I need the fixed outer body of a small underwater thruster. It surrounds the propeller, fairs the hub's tail end and carries everything on the vehicle's bracket.

Datum: the hub's tail end on the shaft axis, plus toward the inlet. The hub is 40.5 mm across, with a shaft head standing out to −3.5. The propeller is 80 mm across, its tips between +1 and +9. The bracket face is flat, 49 mm from the axis, with M3 screws on a 15 (across) x 18 mm grid centred at +10.

The motor's carrier slides in from the inlet on four feet at 90°, one toward the bracket. Each is 7 mm wide, 8 mm long, centred at +28.5, with its back at radius 42.85 or less. The other three take radial 2.5 x 10 mm screws with 6 mm heads.

Thrust is 50 N both ways, up to 25 N on a side screw. Sea water, 200 m. Stay between −32 and +38, inside 110 mm square. 3,000 a year.

Ring, struts, tail dome and foot are one injection moulding in PC, so 3,000 a year need no joining. The screw holes are drilled afterwards.

The bore is 82 mm at the outlet, which leaves 1 mm at the blade tips, and opens half a degree toward the inlet so the core draws out. The wall is 4 mm with rounded lips. Four struts about 4 mm thick hold the hollow dome, whose rim stops 1 mm short of the turning hub.

Four pockets in the inlet take the feet. Their floors bear the thrust astern. Ahead, the screws bear on the wall, so flat seats thicken it there to 3.5 mm and run 5 mm past each screw's centre. At 25 N the bearing pressure is 25 / (2.5 × 3.5) = 2.9 MPa.

The foot, 29 x 26 mm, has 4 mm holes for heat-set M3 inserts and is cored between them to avoid thick plastic.

The part in build123d (millimetres):

```python
"""Duct.

z runs along the shaft toward the inlet, from the outlet lip; the brief's datum, the hub's tail end, is at z = 6. The bracket is toward +y.
"""

import functools
from math import radians, sqrt, tan
from build123d import *

DRAFT = 1
FINE_DRAFT = 0.5
EDGE = 0.2
DUCT_D = 90
DUCT_WALL = 4
DUCT_L = 40
OUTLET_LIP = 2.5
INLET_LIP = 4
BORE_R = DUCT_D / 2 - DUCT_WALL
INLET_AT = DUCT_L - INLET_LIP
INLET_R = BORE_R + (INLET_AT - OUTLET_LIP) * tan(radians(FINE_DRAFT))
DOME_D = 40.5
DOME_L = 23
DOME_WALL = 2.5
DOME_AT = 0.5
DOME_RIM_AT = 5
ARMS = 4
STRUT_ROOT = (4.2, 6)  # thickness at the dome, and chord
STRUT_TIP = (4, 4.4)  # and at the duct
STRUT_BLEND = 1.2
AXIS_HEIGHT = 49
FOOT_W = 29
FOOT_L = 26
FOOT_R = 8
FOOT_AT = 16
INSERT_GRID = (15, 18)  # four M3 for the vehicle's bracket
PIN_HOLE_D = 2
BOLT_HOLE_D = 4  # open into the bore, so nothing may stand out of them
BOLT_HOLE_SPAN = 18
INSERT_D = 4
INSERT_HOLE_DEPTH = 6
FOOT_CORE_D, FOOT_CORE_DEPTH, FOOT_CORE_GRID = 2.5, 6, (22, 9.5)  # coring beside the bolt holes
FOOT_POCKETS = [(6, 21.5), (10.5, 11.5)]  # cross-shaped coring: widths and lengths
FOOT_POCKET_DEPTH, FOOT_POCKET_R = 4.5, 1.2
KEEL_T = 3  # rib from the foot to the inlet, which takes the mould's gate
PAD_AT = 34.5
PAD_W, PAD_L, PAD_T = 7, 8, 2
PAD_R = BORE_R + PAD_T
PAD_PLAY = 0.1
ARM_SCREW_ANGLES = (0, 180, 270)
ARM_SCREW = (2.5, 10, 6, 1.8)  # washer head, for plastics: thread, length, head diameter, head height
ARM_SCREW_HOLE_D = 2.7
SEAT_R = PAD_R + 3.5  # flat seats for their heads, raised on the duct's outside
SEAT_W, SEAT_L, SEAT_RAMP = 9, 8.5, 5
SEAT_EDGE = 2 * ARM_SCREW[0]  # from a screw's centre to its seat's end at the inlet, the side that the thrust ahead bears on
ON_FACE = (Align.CENTER, Align.CENTER, Align.MIN)
UNDER_FACE = (Align.CENTER, Align.CENTER, Align.MAX)


def slope(length, angle=DRAFT):
    return length * tan(radians(angle))


def spoke(root, tip, start, end, past):
    """A strut along +x of elliptic sections (thickness, chord) from start to end (radius, z), run on at both ends."""
    with BuildPart() as strut:
        for share in (-past[0] / (end[0] - start[0]), 1 + past[1] / (end[0] - start[0])):
            r, z, thickness, chord = (a + (b - a) * share for a, b in zip((*start, *root), (*end, *tip)))
            with BuildSketch(Plane((r, 0, z), x_dir=(0, 0, 1), z_dir=(1, 0, 0))):
                Ellipse(chord / 2, thickness / 2)
        loft(ruled=True)
    return strut.part


FOOT_FACE = Plane((0, AXIS_HEIGHT, FOOT_AT), x_dir=(1, 0, 0), z_dir=(0, -1, 0))
FOOT_RISE = AXIS_HEIGHT - sqrt(BORE_R**2 - (FOOT_W / 2) ** 2)


def foot_block():
    with BuildPart() as foot:
        with BuildSketch(FOOT_FACE):
            RectangleRounded(FOOT_W, FOOT_L, FOOT_R)
        extrude(amount=FOOT_RISE, taper=-DRAFT)
        with Locations((0, 0, OUTLET_LIP)):
            Cylinder(BORE_R + DUCT_WALL / 2, DUCT_L, align=ON_FACE, mode=Mode.SUBTRACT)
    return foot.part


def screw_seat():
    """A flat pad on the duct's outside at +x, drafted both ways from the inlet's widest line."""
    root_r, start, end = PAD_R + PAD_T / 2, PAD_AT + SEAT_EDGE - SEAT_L, PAD_AT + SEAT_EDGE
    with BuildPart() as seat:
        for at, r in ((start - SEAT_RAMP, root_r + EDGE), (start, SEAT_R), (INLET_AT, SEAT_R), (end, SEAT_R)):
            draft = slope(abs(at - INLET_AT), FINE_DRAFT)
            with BuildSketch(Plane.XY.offset(at)):
                with Locations((root_r, 0)):
                    Rectangle(r - draft - root_r, SEAT_W - 4 * draft, align=(Align.MIN, Align.CENTER))
        loft(ruled=True)
    return seat.part


@functools.cache
def duct_moulding():
    """Duct, tail dome, four struts and foot, as they leave the mould."""
    half = DUCT_WALL / 2
    dome_r, skirt = DOME_D / 2, slope(DOME_RIM_AT - DOME_AT, 2 * DRAFT)
    strut = spoke(STRUT_ROOT, STRUT_TIP, (dome_r, DOME_AT), (BORE_R, OUTLET_LIP), (DOME_WALL / 2, half / 2))
    foot, seat = foot_block(), screw_seat()
    with BuildPart() as duct:
        with BuildSketch(Plane.XZ):
            with Locations((BORE_R + half, OUTLET_LIP)):
                Ellipse(half, OUTLET_LIP)
            with Locations((INLET_R + half, INLET_AT)):
                Ellipse(half, INLET_LIP)
            Polygon((BORE_R, OUTLET_LIP), (BORE_R + DUCT_WALL, OUTLET_LIP), (INLET_R + DUCT_WALL, INLET_AT), (INLET_R, INLET_AT), align=None)
        with BuildSketch(Plane.XZ):
            with Locations((0, DOME_AT)):
                Ellipse(dome_r, DOME_L)
                Ellipse(dome_r - DOME_WALL, DOME_L - DOME_WALL, mode=Mode.SUBTRACT)
                Rectangle(DOME_D, DOME_D, align=(Align.MIN, Align.MAX), mode=Mode.INTERSECT)
            Polygon((dome_r - DOME_WALL, DOME_AT), (dome_r, DOME_AT), (dome_r - skirt, DOME_RIM_AT), (dome_r - DOME_WALL + skirt, DOME_RIM_AT), align=None)
        revolve(axis=Axis.Z)
        with PolarLocations(0, ARMS):
            add(strut)
        fillet(duct.edges(Select.NEW), STRUT_BLEND)
        add(foot)
        with BuildSketch(FOOT_FACE):
            with Locations((0, FOOT_L / 2 - EDGE)):
                Rectangle(KEEL_T, INLET_AT - FOOT_AT - FOOT_L / 2 + EDGE, align=(Align.CENTER, Align.MIN))
        extrude(amount=AXIS_HEIGHT - PAD_R - PAD_T / 2, taper=-DRAFT)
        with Locations(*[Rot(0, 0, angle) for angle in ARM_SCREW_ANGLES]):
            add(seat)
        # pockets for the motor mount's feet
        with BuildSketch(Plane.XY.offset(PAD_AT - PAD_L / 2)):
            with PolarLocations(PAD_R - slope(PAD_L / 2), ARMS):
                Rectangle(PAD_W, PAD_W + PAD_PLAY, align=(Align.MAX, Align.CENTER))
        extrude(amount=2 * PAD_L, taper=-DRAFT, mode=Mode.SUBTRACT)
        with BuildSketch(FOOT_FACE):
            with GridLocations(*INSERT_GRID, 2, 2):
                Circle(PIN_HOLE_D / 2)
            with GridLocations(BOLT_HOLE_SPAN, 0, 2, 1):
                Circle(BOLT_HOLE_D / 2)
        extrude(amount=FOOT_RISE, mode=Mode.SUBTRACT)
        # seats of the inserts and the foot's coring
        with BuildSketch(FOOT_FACE):
            with GridLocations(*INSERT_GRID, 2, 2):
                Circle(INSERT_D / 2)
        extrude(amount=INSERT_HOLE_DEPTH, mode=Mode.SUBTRACT)
        with BuildSketch(FOOT_FACE):
            for size in FOOT_POCKETS:
                RectangleRounded(*size, FOOT_POCKET_R)
        extrude(amount=FOOT_POCKET_DEPTH, taper=DRAFT, mode=Mode.SUBTRACT)
        with BuildSketch(FOOT_FACE):
            with GridLocations(*FOOT_CORE_GRID, 2, 2):
                Circle(FOOT_CORE_D / 2)
        extrude(amount=FOOT_CORE_DEPTH, taper=DRAFT, mode=Mode.SUBTRACT)
    return duct.part


def radial(r, z):
    """One place for each arm screw, at that radius, with its z pointing outward."""
    return [Rot(0, 0, angle) * Pos(r, 0, z) * Rot(0, 90, 0) for angle in ARM_SCREW_ANGLES]


@functools.cache
def make_duct():
    moulding = duct_moulding()
    with BuildPart() as duct:
        add(moulding)
        with Locations(*radial(SEAT_R, PAD_AT)):
            Cylinder(ARM_SCREW_HOLE_D / 2, DUCT_WALL, align=UNDER_FACE, mode=Mode.SUBTRACT)
    return duct.part


result = make_duct()
```
